Needed at 1,000,000 a year, two in each robot vacuum cleaner, this is the last intermediate gear of a greased wheel drive. It turns on a fixed 2 mm steel pin between walls 8.8 mm apart; a 3.2 mm collar on the pin stands 0.15 mm out of the inner wall. Measured from the inner wall, a nylon pinion (12 teeth, module 0.7, profile shift +0.35) drives it from 17.15 mm away, with teeth from 3.8 to 8.6 mm, and it drives a nylon gear (32 teeth, module 0.8, shift −0.35) 17.6 mm away, with teeth from 0.2 to 4.2 mm and a 6 mm journal beyond them. That gear delivers 0.28 N·m, 0.47 at peak, at 132 rpm, and the train needs 37:12 and then 32:12.

The centre distances and ratios call for 37 teeth of module 0.7 and 12 of module 0.8 on one body. I mould both in acetal, which runs well against nylon and on steel.

The large gear is 3.6 mm wide and the pinion 4.8 mm, together 8.4 mm, which leaves 0.2 mm at each wall. The pin's collar takes 0.15 mm of that at the pinion's end, so 0.05 mm is left there and the end play is 0.25 mm in all. The pinion is longer than its mate, so the large gear passes beside the driven gear with 0.8 mm to spare. It also clears that gear's journal by 1.2 mm.

The pinion carries the load: 0.47 N·m/12.8 mm = 37 N at peak. Over 4 mm of shared width, with a form factor near 0.3, that is about 38 MPa, and 23 MPa at the rated torque. The +0.35 shift thickens its roots; the large gear takes −0.35 to suit its driver.

The bore is 2.12 mm. A ring 1.6 mm deep in the flat face thins the web to 2 mm, so the gear shrinks more evenly and stays round.

The part in FreeCAD (millimetres):

```python
"""Third gear. z = 0 is the large gear's flat face, 8.6 mm from the inner wall; +z points toward that wall."""

import math
import FreeCAD as App
import Part
from FreeCAD import Vector

WHEEL_TRAIN = [(0.5, 11, 32), (0.6, 13, 35), (0.7, 12, 37), (0.8, 12, 32)]
SHIFT = 0.35
BACKLASH = 0.1
GEAR_W = 3.6
GEAR_L = 8.4


def polar(r, angle):
    return Vector(r * math.cos(math.radians(angle)), r * math.sin(math.radians(angle)), 0)


def line(start, end):
    return Part.LineSegment(start, end).toShape()


def teeth(module, count, shift=0):
    """Involute teeth of 20 degrees, with backlash; the first points along +x."""
    involute, pressure = lambda a: math.tan(a) - a, math.radians(20)
    base, tip, root = module * count / 2 * math.cos(pressure), module * (count / 2 + 1 + shift), module * (count / 2 - 1.25 + shift)
    half = lambda r: math.degrees((math.pi / 2 + 2 * shift * math.tan(pressure) - BACKLASH) / count + involute(pressure) - involute(math.acos(min(base / r, 1))))
    foot = root if root > base - 0.1 * module else base
    radii, pitch, edges = (foot, (foot + tip) / 2, tip), 360 / count, []
    for k in range(count):
        rising, falling = ([polar(r, k * pitch + s * half(r)) for r in radii] for s in (-1, 1))
        gap = [polar(root, k * pitch + half(foot)), polar(root, (k + 1) * pitch - half(foot))]
        edges += [Part.Arc(*rising).toShape(), line(rising[2], falling[2]), Part.Arc(*falling[::-1]).toShape()]
        if foot > root:
            edges.append(line(falling[0], gap[0]))
        edges.append(line(*gap))
        if foot > root:
            edges.append(line(gap[1], polar(foot, (k + 1) * pitch - half(foot))))
    return Part.Face(Part.Wire(edges))


def compound_gear(driven_by, drives, pin=2, shift=SHIFT):
    """The wheel of one stage and the pinion of the next."""
    wheel = teeth(driven_by[0], driven_by[2], -SHIFT).extrude(Vector(0, 0, GEAR_W))
    pinion = teeth(drives[0], drives[1], shift).extrude(Vector(0, 0, GEAR_L - GEAR_W))
    pinion.translate(Vector(0, 0, GEAR_W))
    part = wheel.fuse(pinion).removeSplitter()
    part = part.cut(Part.makeCylinder((pin + 0.12) / 2, GEAR_L))
    web = driven_by[0] * (driven_by[2] - 3.2) - 3.6
    if web > 14:
        part = part.cut(Part.makeCylinder(web / 2, 1.6).cut(Part.makeCylinder((pin + 4) / 2, 1.6)))
    return part


result = compound_gear(*WHEEL_TRAIN[2:4])
Part.show(result)
```
